Cover for the encoder and circuit board behind a servo motor, IP65, 2,000 a year. Datum: its front face on the motor, z rearwards, y towards the cable socket, angles from x.

- z 0: motor's nose, 84.9 across and 6 high, with an O-ring; M4 threads on a 106 circle at 45° and every quarter.
- Inside: encoder parts 80.3 across from 7 to 8.2, two screw heads 74.7 across to 12.2, then 58 across to 43.7, with a side connector.
- z 47: underside of a 78 mm board; M3 screws on a 70 circle at 35, 145, 215 and 325°.
- z 65: lid with an 84.9 spigot, 6 long, O-ring; M3 screws on a 95 circle at 57° and every quarter.
- y 50.2: flat socket plate, 28 wide, z 12.5 to 46.5; M2.5 screws at z 16 and 42, x ±10.5. Its gasket seals round an opening 17 wide, z 16 to 43.

A thin shell with inner lugs, outer ribs and a side port would be slow to mill. Pressure die casting in A380 gives all of it, with two cores and one slide.

The cores meet at z 47, where four lugs, 7 mm high, carry the board. The bore narrows to 80.5 mm only there; its draft opens it towards the front, where the encoder's widest part sits. Both ends are then bored to 85 mm, 6.8 mm deep, for the spigots and their O-rings.

A 119 mm collar, 6.5 mm thick, has cored holes for the M4 screws. The tube is 91 mm outside, with four ribs for the lid's M3 threads, 8 mm deep.

The socket's pad is about 29 mm wide and milled flat at 50.2 mm, because a gasket seals on it. Pad and ribs are cored out from the collar's face to 12.5 mm, which thins the lumps where they join the collar. Behind that the ribs stay solid, 7 to 9 mm across beside a wall of about 4.5 mm, and so do the pad's four corners, about 9 mm across. Pores can form there and reach the M3 and M2.5 threads, so the first castings must be sawn through at the ribs and at the pad's corners and looked at.

The part in FreeCAD (millimetres):

```python
"""Encoder housing."""

import FreeCAD as App
import Part
from FreeCAD import Vector
from math import cos, hypot, radians, sin, tan

PITCH = {2.5: 0.45, 3: 0.5, 4: 0.7, 5: 0.8, 8: 1.25, 12: 1.75}
CLEAR = {2.5: 2.9, 3: 3.4, 4: 4.5, 5: 5.5, 8: 9}
SHOT_DRAFT, CORE_DRAFT, SHOT_STOCK = 0.8, 1.5, 0.5  # pressure die castings
FLANGE_T = 18
HOUSING_L = 265
REAR_AT = FLANGE_T + HOUSING_L
REAR_L = 30
NOSE_D = 85
NOSE_L = 6
CASE_AT, CASE_L = REAR_AT + REAR_L, 65
CASE_TURN = -12  # how far the housing is turned on the motor; the ribs' angle makes up for it
CASE_D, COLLAR_OUT_D, COLLAR_T, COLLAR_PCD = 91, 119, 6.5, 106
RIB_PCD, RIB_D, RIB_BLEND, RIB_TURN = 95, 9, 1, 45 - CASE_TURN
CASE_BORE, LUG_TOP, LUG_H, LUG_W = 80.5, 47, 7, 8
PAD_W, PAD_END, PAD_TOP, PAD_STEP = 29, 46.5, 50.2, 0.3
PORT_W, PORT_END = 17, 43
PAD_POCKET, PAD_POCKET_Y, RIB_POCKET, POCKET_END = (25, 3.6), 46.5, 5, 12.5  # pad and ribs are cored out from the collar's face
BOARD_PCD = 70
LUG_ANGLES = (35, 145, 215, 325)
FEEDBACK_AT = 337.5
FOOT_SCREWS = [(x, y) for x in (-8.5, 17.5) for y in (-10.5, 10.5)]
RIB_ANGLES = [RIB_TURN + 90 * i for i in range(4)]
AXIS_Z = Vector(0, 0, 1)


def slant(depth, angle):
    """What a draft of that angle comes to over a depth."""
    return depth * tan(radians(angle))


def polar(radius, angle, z=0):
    """The point at that radius and angle about the axis."""
    return Vector(radius * cos(radians(angle)), radius * sin(radians(angle)), z)


def corners(points):
    """Where each corner of a closed outline is entered, rounded and left."""
    found = []
    for before, corner, after in zip([points[-1], *points], points, [*points[1:], points[0]]):
        here, radius = Vector(*corner[:2], 0), corner[2] if len(corner) > 2 else 0
        if not radius:
            found.append((here, None, here))
            continue
        a = (here - Vector(*before[:2], 0)).normalize()
        b = (Vector(*after[:2], 0) - here).normalize()
        turn = a.getAngle(b)
        reach = radius * tan(turn / 2)
        middle = here + (b - a).normalize() * (radius / cos(turn / 2) - radius)
        found.append((here - a * reach, middle, here + b * reach))
    return found


def outline(points):
    """A closed outline; a point's third number rounds that corner."""
    turns = corners(points)
    edges = []
    for (start, middle, end), after in zip(turns, [*turns[1:], turns[0]]):
        if middle is not None:
            edges.append(Part.Arc(start, middle, end).toShape())
        edges.append(Part.LineSegment(end, after[0]).toShape())
    return Part.Wire(edges)


def inside_of(profile):
    """The round piece that lies between a (radius, z) profile and the axis."""
    wire = outline([*profile, (0, profile[-1][1]), (0, profile[0][1])])
    section = Part.Face(wire).rotated(Vector(0, 0, 0), Vector(1, 0, 0), 90)
    return section.revolve(Vector(0, 0, 0), AXIS_Z, 360)


def slot(a, b, radius, normal):
    """The outline of a slot around the centres a and b."""
    along = (b - a).normalize() * radius
    across = normal.cross(b - a).normalize() * radius
    return Part.Wire([
        Part.Arc(b - across, b + along, b + across).toShape(),
        Part.LineSegment(b + across, a + across).toShape(),
        Part.Arc(a + across, a - along, a - across).toShape(),
        Part.LineSegment(a - across, b - across).toShape(),
    ])


def tapered_slot(a, b, radius, path, taper):
    """A slot extruded along a path, getting narrower by the taper."""
    far = radius - slant(path.Length, taper)
    return Part.makeLoft([slot(a, b, radius, path), slot(a + path, b + path, far, path)], True, True)


def drill_depth(d, depth):
    """How deep the core hole of a blind thread goes."""
    return depth + 3 * PITCH[d]


def tapped_hole(d, depth, at, down):
    """A blind thread with its core hole, down from a point."""
    thread = Part.makeCylinder(d / 2, depth, at, down)
    return thread.fuse(Part.makeCylinder((d - PITCH[d]) / 2, drill_depth(d, depth), at, down))


def cored_hole(d, height, at):
    """A hole that a tapered pin of the die leaves, up from a point."""
    return Part.makeCone(d / 2, d / 2 + slant(height, 3), height, at, AXIS_Z)


CASE_FRONT_BORE = [(NOSE_D / 2 + 0.8, 0), (NOSE_D / 2, 1.2), (NOSE_D / 2, NOSE_L + 0.8), (CASE_BORE / 2, NOSE_L + 0.8)]
CASE_REAR_BORE = [(r, CASE_L - z) for r, z in CASE_FRONT_BORE]
PAD_Z = FEEDBACK_AT - CASE_AT
CASE_TAP_DEPTH, PAD_TAP_DEPTH = 8, 5.5


def case_front_core():
    """The hollow of the encoder housing up to the four lugs that carry the board, and the pockets in its collar."""
    core = inside_of([(CASE_BORE / 2 + slant(LUG_TOP + SHOT_STOCK, CORE_DRAFT), -SHOT_STOCK), (CASE_BORE / 2, LUG_TOP)])
    lugs = [tapered_slot(polar(BOARD_PCD / 2, angle, LUG_TOP), polar(BOARD_PCD / 2 + 2 * LUG_W, angle, LUG_TOP),
                         (LUG_W + 0.5) / 2, Vector(0, 0, -LUG_H), 4) for angle in LUG_ANGLES]
    depth = POCKET_END + SHOT_STOCK
    length, width = PAD_POCKET
    reach = (length - width) / 2
    pockets = [tapered_slot(Vector(-reach, PAD_POCKET_Y, -SHOT_STOCK), Vector(reach, PAD_POCKET_Y, -SHOT_STOCK),
                            width / 2, Vector(0, 0, depth), 2.5)]
    for angle in RIB_ANGLES:
        pockets.append(Part.makeCone(RIB_POCKET / 2, RIB_POCKET / 2 - slant(depth, 2.5), depth,
                                     polar(RIB_PCD / 2, angle, -SHOT_STOCK), AXIS_Z))
    return core.cut(lugs).fuse(pockets)


def case_port(height):
    """The opening under the feedback socket, up to that height above the pad."""
    depth = PAD_TOP - BOARD_PCD / 2
    return tapered_slot(Vector(0, PAD_TOP + height, PAD_Z), Vector(0, PAD_TOP + height, PORT_END - PORT_W / 2),
                        PORT_W / 2 + slant(height, 2.5), Vector(0, -height - depth, 0), 2.5)


def case_pad():
    """The block under the feedback socket, with stock on its face."""
    top = PAD_TOP + SHOT_STOCK + slant(PAD_END - COLLAR_T, 1)
    sections = []
    for z in (COLLAR_T, PAD_END):
        inset = slant(z - COLLAR_T, 1)
        x, r = (PAD_W + 1) / 2 - inset, 1.5 - inset
        low, high = top - PAD_W + inset, top - inset
        wire = outline([(-x, low, r), (x, low, r), (x, high, r), (-x, high, r)])
        sections.append(wire.translated(Vector(0, 0, z)))
    return Part.makeLoft(sections, True, True)


def encoder_housing_casting():
    s, end = SHOT_STOCK, CASE_L + SHOT_STOCK
    tube = slant(end - COLLAR_T, SHOT_DRAFT)
    casting = inside_of([(COLLAR_OUT_D / 2 + slant(COLLAR_T, 2), -s), (COLLAR_OUT_D / 2, COLLAR_T, 0.8), (CASE_D / 2, COLLAR_T, 1.5), (CASE_D / 2 - tube, end)])
    ribs = [tapered_slot(polar(RIB_PCD / 2 - RIB_D * 2 / 3, angle, COLLAR_T), polar(RIB_PCD / 2, angle, COLLAR_T),
                         RIB_D / 2, Vector(0, 0, end - COLLAR_T), SHOT_DRAFT) for angle in RIB_ANGLES]
    casting = casting.fuse(ribs).removeSplitter()
    # the long edges between ribs and tube; the blend runs on around the foot of each rib
    blends = [e for e in casting.Edges
              if e.BoundBox.ZLength > 50
              and 44 < hypot(e.CenterOfMass.x, e.CenterOfMass.y) < 46
              and abs(e.CenterOfMass.y) > 1]
    casting = casting.makeFillet(RIB_BLEND, blends)
    casting = casting.fuse(case_pad()).removeSplitter()
    casting = casting.cut(case_front_core())
    casting = casting.cut(inside_of([(CASE_BORE / 2, LUG_TOP), (CASE_BORE / 2 + slant(end - LUG_TOP, 2), end)]))
    casting = casting.cut(case_port(3))
    return casting.cut([cored_hole(CLEAR[4], COLLAR_T + s, polar(COLLAR_PCD / 2, angle, -s)) for angle in (45, 135, 225, 315)])


case = encoder_housing_casting()
width = COLLAR_OUT_D + 4
case = case.common(Part.makeBox(width, width, CASE_L, Vector(-width / 2, -width / 2, 0)))
case = case.cut(inside_of(CASE_FRONT_BORE))
case = case.cut(inside_of(CASE_REAR_BORE))
case = case.cut(Part.makeBox(2 * PAD_W, 5, PAD_END, Vector(-PAD_W, PAD_TOP, COLLAR_T + PAD_STEP)))
case = case.cut([tapped_hole(3, CASE_TAP_DEPTH, polar(RIB_PCD / 2, angle, CASE_L), Vector(0, 0, -1)) for angle in RIB_ANGLES])
case = case.cut([Part.makeCylinder(3 / 2, CASE_L, polar(BOARD_PCD / 2, angle)) for angle in LUG_ANGLES])
case = case.cut([tapped_hole(2.5, PAD_TAP_DEPTH, Vector(y, PAD_TOP, PAD_Z + x), Vector(0, -1, 0)) for x, y in FOOT_SCREWS])

result = case.removeSplitter()
Part.show(result)
```
